- Stops a soft washer from turning inside the holder of a micro motor. Two act on each washer, from opposite sides.
- Measured from the upright plane through the shaft: the holder's outer face is at 3.5 mm. A 0.55 mm hole runs square to that face, 0.75 mm above or below the shaft axis, and breaks into the washer's groove at about 2.9 mm.
- The washer has a notch 0.6 mm wide, whose floor is 2.5 mm from the shaft axis. The notch points 15.5 degrees away from the hole's direction.
- Sideways load: about 1 mN.
- Nothing may stand out of the holder's face, and the washer must not be cut.
- Dry room; 40 a year.

At 1 mN strength is no issue; the pin only has to fit its hole and reach the notch. I cut it from straightened 0.5 mm stainless 304 wire, which needs no turning. It leaves 0.05 mm in the hole for a film of adhesive.

The length is 1 mm. Set flush with the outer face, the pin is held over about 0.6 mm and reaches some 0.4 mm into the groove. Its end stops 2.5 mm from the middle plane. Because the hole lies off the axis, that end still clears the notch floor by about 0.05 mm, so it doesn't push on the washer's web.

Both ends have a 0.05 mm chamfer. It leads the pin into the hole and takes off the burr that would nick the silicone. With both ends alike, it can go in either way round.

CAD program (build123d, mm):

```python
"""Key pin. Keeps a washer, and with it the stator, from turning.

The origin is the middle of the end that lies flush with the holder's outer face, 3.5 mm from the upright plane through the shaft; z points inward.
"""

from build123d import *

PIN_D, PIN_L = 0.5, 1
UP = (Align.CENTER, Align.CENTER, Align.MIN)

with BuildPart() as pin:
    Cylinder(PIN_D / 2, PIN_L, align=UP)
    chamfer(pin.edges().filter_by(GeomType.CIRCLE), PIN_D / 10)

result = pin.part
```
